Four of these hold up the outer corners of a mobile robot's deck.

- Below: a steel plate, top face at height 177 mm. Above: the deck, underside at 301 mm.
- Both are 6 mm thick. An M6 × 20 countersunk screw comes through each, on the post's axis.
- A steering housing's flat side stands 10 mm from that axis; nothing else is near.
- Load: up to 8.7 kN pushing, when a wheel hits a sill and the plate bends up.
- Dry indoor air. Keep it light.
- 600 a year.

The post is 124 long, the distance between the two faces. Its diameter comes from the housing beside it: 16 mm leaves 2 mm of air, and is a stock size of drawn bar, so only the ends need work.

Strength is no issue. At the tapped ends the section is π/4 × (16² − 6²) = 173 mm², and 8.7 kN gives 50 MPa. That lets me use 6061 in place of steel.

Each screw reaches 14 mm into the post. The M6 threads are 16 deep, more than twice the diameter, which suits aluminium. Both ends are faced square, chamfered by 0.5 and tapped, so the post has no right way up.

The part in CadQuery (millimetres):

```python
"""Deck post. It stands on z = 0, which is height 177 in the robot."""

import cadquery as cq

PITCH = {2.5: 0.45, 3: 0.5, 4: 0.7, 5: 0.8, 6: 1, 8: 1.25}
CORE = {2.5: 2.05, 3: 2.5, 4: 3.3, 5: 4.2, 6: 5, 8: 6.8}
LEAD = 0.5
HEIGHT = 307
DECK_T = 6
DECK_Z = HEIGHT - DECK_T
PLATE_Z = 171
PLATE_T = 6
SEAT_Z = PLATE_Z + PLATE_T
POST_D, POST_THREAD = 16, 16


def holes(body, face, points, d, depth):
    """Plain holes into a face: a plane whose z points out of the piece."""
    return body.cut(cq.Workplane(face).pushPoints(points).circle(d / 2).extrude(-depth))


def drilled_depth(m, depth):
    return depth + 3 * PITCH[m]


def blind_threads(body, face, points, m, depth):
    body = holes(body, face, points, m, depth)
    return holes(body, face, points, CORE[m], drilled_depth(m, depth))


def top(z):
    return cq.Plane(origin=(0, 0, z), xDir=(1, 0, 0), normal=(0, 0, 1))


def under(z):
    """A face that looks down; its y runs against the piece's."""
    return cq.Plane(origin=(0, 0, z), xDir=(1, 0, 0), normal=(0, 0, -1))


POST_L = DECK_Z - SEAT_Z

post = cq.Workplane("XY").circle(POST_D / 2).extrude(POST_L).edges("%CIRCLE").chamfer(LEAD)
for face in (top(POST_L), under(0)):
    post = blind_threads(post, face, [(0, 0)], 6, POST_THREAD)

result = post
```
